The mains lead of a mobile machine trails from one corner of its base. It must be held there, so that it stays away from the wheels.
- The lead is round, 9 mm in diameter, with a rubber jacket, and runs along the rail.
- The rail's top is 40 mm wide with an 8 mm slot in the middle that takes an M5 nut. A button screw with a 9.5 mm head is at hand.
- On the inner side a deck plate begins 22 mm from the slot's centre line.
- The user presses the lead in and pulls it out by hand, without tools.
- Indoors, with dust and the odd kick.
- 50 are needed a year.

I choose an open eye beside a flat foot, in one piece. Sintered PA12 is tough enough to spring open many times, and 50 a year would never pay for a mould.

The bore is 9 mm, like the lead. The mouth at the top is 7.5 mm, so the jacket is squeezed by 1.5 mm on its way in and does not fall out. The eye's wall is 2.5 mm and gives a little as well.

The eye's centre is 13 mm from the screw. Its outside then begins 6 mm from the screw's centre and clears the head, which needs 4.75 mm. On the far side it ends at 20 mm, 2 mm before the deck.

The foot is 6 mm thick with a 5.5 mm hole. The clip is 34 mm long, so it guides the lead along the rail.

The model, in CadQuery:

```python
"""Lead clip."""

import cadquery as cq
import math

CLEAR = {3: 3.4, 4: 4.5, 5: 5.5, 6: 6.6, 8: 9, 10: 11}

CLIPS = {"Mast clip": (17, 32, 20, 6), "Lead clip": (9, 13, 34, 7.5), "Bundle clip": (17, 18, 20, 13)}  # bore, reach from the screw, width, mouth that the cable snaps through
CLIP_BASE, CLIP_WALL = 6, 2.5
name = "Lead clip"

bore, reach, wide, mouth = CLIPS[name]
outer = bore / 2 + CLIP_WALL
# where the round of the clip meets the top of the base
heel = reach - math.sqrt(outer**2 - (outer - CLIP_BASE) ** 2)

holder = (
    cq.Workplane("YZ")
    .moveTo(-8, 0)
    .lineTo(reach + outer, 0)
    .lineTo(reach + outer, outer)
    .threePointArc((reach, 2 * outer), (heel, CLIP_BASE))
    .lineTo(-8, CLIP_BASE)
    .close()
    .extrude(wide / 2, both=True)
)
cable = cq.Workplane("YZ").center(reach, outer).circle(bore / 2).extrude(wide / 2, both=True)
snap = (
    cq.Workplane("YZ")
    .center(reach, outer + outer / 2)
    .rect(mouth, outer)
    .extrude(wide / 2, both=True)
)
screw = cq.Workplane("XY").circle(CLEAR[5] / 2).extrude(CLIP_BASE)

result = holder.cut(cable).cut(snap).cut(screw)
```
